Between the legs of a driverless stacker a safety scanner looks out toward the forks, and floor pallets can run into it. It needs a support that also takes that knock, up to 2.8 kN, the drive's full push. The support hangs under a cross bar whose underside is 27.5 mm above the floor. From the bar's fork-side edge, two M10 threads lie 19.6 mm back, 100 mm apart; the scanner, 80 mm square, is centred 41.4 mm forward with its base level with the bar's underside, on two M5 threads 56 mm apart in the direction of travel. The fork heel's front face is 95.4 mm forward, and the support mustn't stand beyond it. Keep 15 mm free over the floor. 200 trucks a year, one in each.

With 12.5 mm between the bar and the floor limit, this can only be a flat plate. I use 9.5 mm S355, which leaves 18 mm to the floor. The screw heads have to disappear in it, so all four holes are countersunk from below.

The plate reaches 91.4 mm forward of the bar's edge. That is 10 mm past the scanner's face, so a pallet meets steel first, and 4 mm behind the fork heel, so in normal work the heel meets the pallet. The push runs along the plate, its stiffest direction, into the two M10 screws.

It is 150 mm wide, 35 mm more than the scanner on each side, so that a pallet coming in askew still hits the plate. Corners are rounded to 12 mm. It is laser-cut, countersunk, tumbled and painted.

The model, in CadQuery:

```python
"""Scanner shelf. Under the cross bar; its scanner looks out over the legs and under the raised forks. It stands 10 proud of the scanner, as the buffer that a floor pallet meets. It is drawn upside down, with z = 0 on the bar's underside; x runs toward the fork tips, and the bar's fork-side edge lies at x = -60.4."""

import cadquery as cq

T10 = 9.53
CLEAR = {3: 3.4, 4: 4.5, 5: 5.5, 6: 6.6, 8: 9, 10: 11, 12: 13.5, 16: 17}  # ISO 273 clearance holes
HEEL = 35
SCANNER_HOLES = [(-28, 0), (28, 0)]
REAR_SCANNER_X, REAR_SHELF, REAR_SHELF_SCREWS = -19, (-100, HEEL - 4, -75, 75), [(-80, y) for y in (-50, 50)]
SUNK_HEAD = 2.24


def countersinks(body, d, z, points):
    """Through holes for ISO 10642 screws whose heads lie at z."""
    return (
        body.copyWorkplane(cq.Workplane("XY", origin=(0, 0, z)))
        .pushPoints(points)
        .cskHole(CLEAR[d], SUNK_HEAD * d, 90)
    )


x0, x1, y0, y1 = REAR_SHELF
shelf = (
    cq.Workplane("XY")
    .center((x0 + x1) / 2, (y0 + y1) / 2)
    .rect(x1 - x0, y1 - y0)
    .extrude(T10)
    .edges("|Z")
    .fillet(12)
)
shelf = countersinks(shelf, 10, T10, REAR_SHELF_SCREWS)
shelf = countersinks(shelf, 5, T10, [(REAR_SCANNER_X + x, y) for x, y in SCANNER_HOLES])

result = shelf
```
